The main spring of a bus plug's switch pushes against a swivel, which turns in the handle wall at one end. Design the support for its other end.

Take the swivel's axis and the wall's inner face as datum. The swivel's body is 22 mm across and ends 26.25 mm from the wall; a 10 mm journal continues to 29 mm. Two M4 studs stand on the wall 38 mm below the axis and 12 mm to either side. Their weld feet are 5.5 mm across. They take serrated flange nuts, 10 mm across the flange.

The spring is 22 mm across and centred 13.75 mm from the wall. It leaves the swivel to the right and swings 22.6° above and below level. A crank passes 30.8 mm from the wall.

At dead centre the spring pushes sideways with 393 N. By leverage between the two bearings, 393 × 15.5/29.25 = 208 N of that reaches this part. Indoor use, 3,000 a year.

The journal sits 38 mm above the studs and more than 26 mm off the wall, so the bracket is a Z: a foot on the wall, a web standing out from it and a plate that carries the journal. Laser cutting and two bends make it from one piece of S235, then it is zinc plated.

The web's middle lies 24 mm below the axis. The spring, swung down, reaches 20.2 mm below the axis at the bracket's edge, and the web's face is at 23 mm.

The sideways push acts 24 mm from the web and twists it. With the web 40 mm wide and 2 mm thick, the shear stress is 3 × 208 × 24/(40 × 2²) = 94 MPa. Sheet of 1.5 mm would see 166 MPa and yield.

The bearing plate lies 26.5 to 28.5 mm from the wall, 0.25 mm clear of the swivel's body and 2.3 mm short of the crank. Its hole is 10.3 mm. The foot's holes are 6.5 mm, to drop over the studs' weld feet.

The model, in build123d:

```python
"""Spring bracket. Drawn about the swivel's axis, y up; the wall's inner face is at z = 0 and the bracket stands out from it toward -z."""

from build123d import *

PLATE = 2
PLAY = 0.25  # running room at each end of the swivel's body
HUB = (65, 117)
SWIVEL = (-58, HUB[1])
JOURNAL_D = 10
SWIVEL_LENGTH = 26
BRACKET_STUDS = [(SWIVEL[0] + dx, SWIVEL[1] - 38) for dx in (-12, 12)]


def bent(t, *points, radius=None):
    """Section of a bent sheet from the corners of its middle line; radius is that of the middle line, and without it the inside radius is t."""
    with BuildLine() as middle:
        FilletPolyline(*points, radius=radius or 1.5 * t)
    skin = middle.wire().offset_2d(t / 2, side=Side.LEFT, closed=False)
    other = middle.wire().offset_2d(t / 2, side=Side.RIGHT, closed=False)
    ends = [Edge.make_line(skin @ u, min(other @ 0, other @ 1, key=lambda p: (p - skin @ u).length)) for u in (0, 1)]
    face = Face(Wire([*skin.edges(), *other.edges(), *ends]))
    return face if face.normal_at().Z > 0 else -face


foot, top = BRACKET_STUDS[0][1] - SWIVEL[1], SWIVEL_LENGTH + 2 * PLAY + PLATE / 2
with BuildPart() as bracket:
    with BuildSketch(Plane.YZ):
        add(bent(PLATE, (foot - 9, -PLATE / 2), (-24, -PLATE / 2), (-24, -top), (12, -top)))
    extrude(amount=20, both=True)
    fillet(bracket.edges().filter_by(Axis.Z).group_by(Axis.Y)[-1], 12)
    Hole(JOURNAL_D / 2 + 0.15, 2 * top)
    with Locations(*[(x - SWIVEL[0], foot) for x, _ in BRACKET_STUDS]):
        Hole(3.25)

result = bracket.part
```
